- Twelve a year are needed, one per weld head. The piece turns pinion rotation into carriage travel.
- Datum: front end; heights are from the tooth tips, which face down.
- Pinions: module 1, 20°, 24 teeth, 11 mm wide. They mesh from 61 to 973 mm.
- Support: a 12.7 mm square bar along one side, with holes for M4 screws at 75 mm and every 180 mm to 975 mm, 7.5 mm up. The screws reach 11.8 mm into this piece.
- A plastic saddle slides on the tops of bar and rack, which must be level.
- On the other side, a small cover needs M3 threads at 14 and 46 mm, 7.5 mm up.
- Proximity switches sense both ends. At the stops their centres are 7 mm ahead of the datum and 1,012 mm behind it; the metal must end about 7 mm short of each.
- Load: 500 N in use, 850 N at overload.
- Spatter and cooling water may reach it.

The saddle fixes the height at 12.7 mm, so square stainless 303 bar of that size suits; it needs no coating that the saddle or pinions could wear off. It is also wide enough for the 11 mm pinions.

The switches set the length. 320 teeth of module 1 make 1,005.3 mm, which ends 7 mm before the rear switch's centre. Each end is cut in the middle of a tooth.

At overload, if one tooth takes everything, bending is about 850 / (11 × 1 × 0.485) = 160 MPa, below the yield of 303 bar.

The tooth gaps are 2.25 mm deep. With the M4 threads 7.5 mm up, about 3.2 mm of metal stays both above and below them. The threads go right through, so they can be drilled and tapped in a jig without depth control.

The part in CadQuery (millimetres):

```python
"""Rack."""

import math
import cadquery as cq

INCH = 25.4
RACK_S = INCH / 2
RACK_TEETH = 320
RACK_M = 1
RACK_L = RACK_TEETH * math.pi * RACK_M
RACK_SCREWS, RACK_SCREW_Z, STOP_SCREWS = [75 + 180 * k for k in range(6)], 7.5, (14, 46)


def rack_teeth(count):
    """The gaps of a 20 degree rack along the underside; the bar begins with half a tooth."""
    half = lambda z: math.pi * RACK_M / 4 + 0.04 + (RACK_M - z) * math.tan(math.radians(20))
    root = 2.25 * RACK_M
    gap = [(-half(0), 0), (-half(root), root), (half(root), root), (half(0), 0)]
    return [((k + 0.5) * math.pi * RACK_M + x, z) for k in range(count) for x, z in gap]


rack = (
    cq.Workplane("XZ")
    .polyline([(0, 0)] + rack_teeth(RACK_TEETH) + [(RACK_L, 0), (RACK_L, RACK_S), (0, RACK_S)])
    .close()
    .extrude(RACK_S / 2, both=True)
)

rack = (
    rack.copyWorkplane(cq.Workplane("XZ", origin=(0, -RACK_S / 2, RACK_SCREW_Z)))
    .pushPoints([(x, 0) for x in RACK_SCREWS])
    .hole(4)
    .pushPoints([(x, 0) for x in STOP_SCREWS])
    .hole(3)
)

result = rack
```
